Cuttings fall out of our laser cutter through a flap under its floor. When the flap's lock is turned, its cam has to land on something inside: that is your part.

Take the cabinet's lower front left corner as datum. The floor's upper face is at z = 2, and the flap's opening ends at y = 140. The lock's axis is upright at x = 612.5, y = 122. The cam is 16 wide and reaches 45 mm; it turns a quarter, from pointing along the opening to pointing straight back. Its underside runs at z = 22, and both edges have ramps 1 mm high. The lifting table comes down to z = 32.

Flap and cuttings press on the part with 25 N. Dust and chips are everywhere. 200 pieces a year, fixed to the floor for good.

The cam needs an edge to ride on, 20 mm above the floor, and very little strength: 25 N is nothing to a steel plate on edge. So the keeper is a plain strip of 3 mm steel, 60 long and 20 high, standing upright and welded to the floor. A folded bracket would only add a pocket for chips.

It stands at y = 141 to 144, just 1 mm behind the opening. The cam therefore bears 19 to 22 mm from its axis, well inside its reach of 45, and the opening stays free for sweeping.

Its top edge is at z = 22, level with the cam's underside, so the turned cam draws the flap shut without play. The cam's 1 mm ramps pick up small errors of height. The strip reaches 30 mm to each side of the lock, so the cam is supported across its full width once it points back. It is laser cut from DC01 and coated with the cabinet.

The model, in CadQuery:

```python
"""Flap keeper."""

import cadquery as cq

SKIN = 1.2
PLATE = 2
HEAVY = 3
CHEEK = 60
COLUMN_X = 1165
LID_MID = (CHEEK + COLUMN_X) / 2
SILL_H = 22
CAM_DEPTH = SILL_H + SKIN
FLAP_LOCK = (LID_MID, 122)
FLAP_KEEPER = (60, 141)


def make_flap_keeper():
    """Stands behind the clean-out opening; the flap's cam rides onto it."""
    length, y = FLAP_KEEPER
    return (
        cq.Workplane("XY", origin=(FLAP_LOCK[0], y, PLATE))
        .box(length, HEAVY, CAM_DEPTH - SKIN - PLATE, centered=(True, False, False))
    )


result = make_flap_keeper()
```
